A rollator's bag hangs by cloth tabs on two 10 mm round aluminium shafts that point forward and droop by 15 degrees. Each shaft's sawn front end needs a cover that people can bump into without harm, and that keeps the tabs from sliding off.

Datum: the shaft's end face. The nearest tab fits closely round the shaft and starts 15 mm behind it; leave it a little room. The bag's side hangs below the shaft, and its upper front corner reaches past the tab to 5 mm behind the end face, about 8 mm from the shaft's axis. There is nothing else in front or around.

With 5 kg in the bag, the front tab pushes toward the end with up to 6 N, more when the walker is jolted. The bag is taken off now and then, so the cover must come off by hand and go on again. Sun, rain and frost. Make 40,000 a year.

Soft TPE does the whole job: it cushions knocks and grips the shaft by its own stretch, without glue. The socket is 9.4 mm across at its bottom for the 10 mm shaft, and 10 mm deep, which leaves 5 mm to the tab.

Outside it is 15 mm across, so a tab that fits the 10 mm shaft stops against its rim. Its radius of 7.5 mm just clears the corner of the bag's side, about 8 mm from the axis; that is soft cloth, which may touch it. The 6 N from the bag is little for this grip; jolts are to be tried.

The front is 3 mm thick over the sawn end and rounded with a 4.5 mm radius. Socket and outside both widen slightly toward the open end, so the piece leaves a simple two-part mould. It is moulded in red, which makes the protruding ends easy to see.

CAD program (CadQuery, mm):

```python
"""Shaft tip."""

import cadquery as cq

SHAFT_D = 10

r = SHAFT_D / 2 - 0.3  # stretched over the shaft

profile = (
    cq.Sketch()
    .polygon([(0, 3), (7.3, 3), (7.5, -10), (r + 0.11, -10), (r, 0), (0, 0), (0, 3)])
    .vertices(">XY")
    .fillet(4.5)
    .reset()
)

result = cq.Workplane("XZ").placeSketch(profile).revolve(360, (0, 0, 0), (0, 1, 0))
```
